- Needed: 120 a year, two for each film rewinder. Each carries the bearings of a spindle that drives a winding shaft from one end.
- Datum is the inner face of the machine's wall, which is 60 mm thick and has a 140 mm bore.
- Two 6212 bearings (60 × 110 × 22 mm) stand at 10 to 32 mm and 158 to 180 mm. A 126 mm spacer parts their inner rings, and a nut 80 mm across clamps them from 180 to 191 mm.
- The spindle's 125 mm flange ends 2 mm inside the datum. Spindle and bearings are to go in and out from outside as one unit.
- A belt pulley starts at 215 mm. A cabinet sheet limits the room outside the wall to 104 mm from the axis.
- Worst load: 1.89 kNm of bending and 2.45 kN downward from the shaft. The spindle must be held both ways along its axis.
- Dry hall.

The bending moment becomes a pair of forces at the bearings: 1.89 kNm / 148 mm = 12.8 kN. The front bearing, which also bears the rolls' weight, therefore lies within the wall's thickness. The rear one sits in a barrel that stands out from the wall. At the flange that barrel sees 12.8 kN × 89 mm / 199,000 mm³ = 6 MPa, so its 20 mm of metal is there for stiffness.

Both 110 mm seats end at shoulders, 126 mm apart, with a 100 mm bore between. One shoulder stops the spindle outward and the other inward, so no bearing covers are needed.

A flange of 200 × 20 mm seats on the wall's outer face, so the whole unit can be drawn out that way. Six M12 screws on a 172 mm circle leave 7 mm between their heads and the barrel.

It is turned from thick C45 tube. The front seat is bored in the chucking that turns the spigot, which centres the spindle in the wall. The rear seat opens at the other end and takes a second chucking. The first therefore also turns the flange's seating face and takes the 100 mm bore right through, and the second is clocked at both ends of that bore to 0.02 mm of runout. That is 0.01 mm off centre in 148 mm, so the spindle leans by no more than 0.07 mm per metre.

The part in OpenSCAD (millimetres):

```openscad
// Spindle housing. The spindle axis is z, pointing outward; the datum, the wall's inner face, lies at z = 750.

$fn = 192;
eps = 0.01;

snug = 0.04;
seat_fit = 0.02;  // a bearing's outer ring in its N7 seat
bearing_6212 = [60, 76, 110, 22];
wall_in = 750;
wall_t = 60;
wall_out = wall_in + wall_t;
spindle_bearing_x = [760, 908];
housing_d = 140;
housing_end = 930;
housing_circle = 172;
housing_flange_t = 20;
housing_flange_d = 200;
housing_bore = 100;
housing_screw_d = 13.5;
edge = 1;  // chamfer at both ends of the outside
lead = 1;  // chamfer at both ends of the bore

// The bore that holds a bearing's outer ring.
function seat(bearing) = bearing[2] - seat_fit;

// The half section, with the radius along x and the spindle axis along y.
module housing_section() {
    r_wall = (housing_d - snug) / 2;
    r_flange = housing_flange_d / 2;
    r_end = housing_d / 2;
    r_seat = seat(bearing_6212) / 2;
    r_bore = housing_bore / 2;
    flange_end = wall_out + housing_flange_t;
    seat_end = spindle_bearing_x[0] + bearing_6212[3];

    polygon([
        // outside
        [r_wall - edge, wall_in],
        [r_wall, wall_in + edge],
        [r_wall, wall_out],
        [r_flange, wall_out],
        [r_flange, flange_end],
        [r_end, flange_end],
        [r_end, housing_end - edge],
        [r_end - edge, housing_end],
        // bore
        [r_seat + lead, housing_end],
        [r_seat, housing_end - lead],
        [r_seat, spindle_bearing_x[1]],
        [r_bore, spindle_bearing_x[1]],
        [r_bore, seat_end],
        [r_seat, seat_end],
        [r_seat, wall_in + lead],
        [r_seat + lead, wall_in]
    ]);
}

module circle_of(d, count, start = 0) {
    for (k = [0 : count - 1])
        rotate([0, 0, start + k * 360 / count])
            translate([d / 2, 0, 0])
                children();
}

module spindle_housing() {  // housing seats 6212
    difference() {
        rotate_extrude()
            housing_section();
        circle_of(housing_circle, 6, 30)
            translate([0, 0, wall_out - eps])
                cylinder(d = housing_screw_d, h = housing_flange_t + 2 * eps);
    }
}

spindle_housing();
```
